Instruments, up to 320 × 150 × 40 mm and 1.5 kg a layer, are steamed at 138 °C, dried under vacuum and drawn out of a rack on this part. It hangs on two 5 mm round rails, 177 mm between centres, with a guide wire 3 mm above each; layers are 50 mm apart, and a crossbar lies 28 mm above the top rails. Measured forward from the rack's rear stop, the rails end at 364.7 mm and the shut door stands at 366.5 mm; a lifter needs a 40 × 5 mm opening in the end wall, the user may draw the part out by 250 mm, and 4,500 are needed a year.

Steam has to reach the load from below and water has to run off, so this is a perforated pan. It is punched from 0.8 mm stainless 304, folded and electropolished, which leaves a smooth surface to wash.

At 170 × 360 mm it has 1 mm of play beside each rail and 6.5 mm before the door. The lips reach 1.2 mm past the rails' centres, so they still rest there when the tray moves sideways. Under the guide wires they have 2.2 mm of play.

The floor hangs 20 mm below the rails. Under the crossbar that leaves 47 mm for a 40 mm load.

Drawn out by 250 mm, tray and load weigh 20 N and bend the side walls with 20 × 245/360 × 245/2 = 1,670 N·mm. Over 107 mm³ that is 16 MPa.

The 144 holes are 8 mm wide with 10 mm between them, and the corners are open, so no water stays there. Both ends have the lifter's slot, so the tray fits either way round.

CAD program (CadQuery, mm):

```python
"""Tray. Origin in the middle of the floor's underside, z up; the rack's rear stop is at y = 180, the rails' tops at z = 20."""

import cadquery as cq

TRAY_W, TRAY_L, TRAY_H, TRAY_T, TRAY_LIP, TRAY_HOLE, TRAY_PITCH, TRAY_GRID, LIFTER_SLOT = 170, 360, 20, 0.8, 5.5, 8, 18, (8, 18), (40, 5)

t = TRAY_T
x, y = TRAY_W / 2, TRAY_L / 2  # outside faces of the walls
lip = x - t + TRAY_LIP

# half the floor, a long wall and its outward lip, bent with inside radius t
sides = (
    cq.Workplane("XZ")
    .moveTo(lip, TRAY_H)
    .lineTo(x + t, TRAY_H)
    .tangentArcPoint((x, TRAY_H - t), relative=False)
    .lineTo(x, 2 * t)
    .tangentArcPoint((x - 2 * t, 0), relative=False)
    .lineTo(0, 0)
    .lineTo(0, t)
    .lineTo(x - 2 * t, t)
    .tangentArcPoint((x - t, 2 * t), relative=False)
    .lineTo(x - t, TRAY_H - t)
    .tangentArcPoint((x + t, TRAY_H + t), relative=False)
    .lineTo(lip, TRAY_H + t)
    .close()
    .extrude(y - 2 * t, both=True)
    .mirror("YZ", union=True)
)

# half the floor and an end wall
ends = (
    cq.Workplane("YZ")
    .moveTo(y - t, TRAY_H)
    .lineTo(y, TRAY_H)
    .lineTo(y, 2 * t)
    .tangentArcPoint((y - 2 * t, 0), relative=False)
    .lineTo(0, 0)
    .lineTo(0, t)
    .lineTo(y - 2 * t, t)
    .tangentArcPoint((y - t, 2 * t), relative=False)
    .close()
    .extrude(x - 2 * t, both=True)
    .mirror("XZ", union=True)
)

holes = (
    cq.Workplane("XY")
    .rarray(TRAY_PITCH, TRAY_PITCH, *TRAY_GRID)
    .circle(TRAY_HOLE / 2)
    .extrude(t)
)

# a tray lifter hooks in here
lifter_slots = (
    cq.Workplane("XZ", origin=(0, 0, TRAY_H - 7))
    .slot2D(*LIFTER_SLOT)
    .extrude(TRAY_L / 2, both=True)
)

result = sides.union(ends).cut(holes).cut(lifter_slots)
```
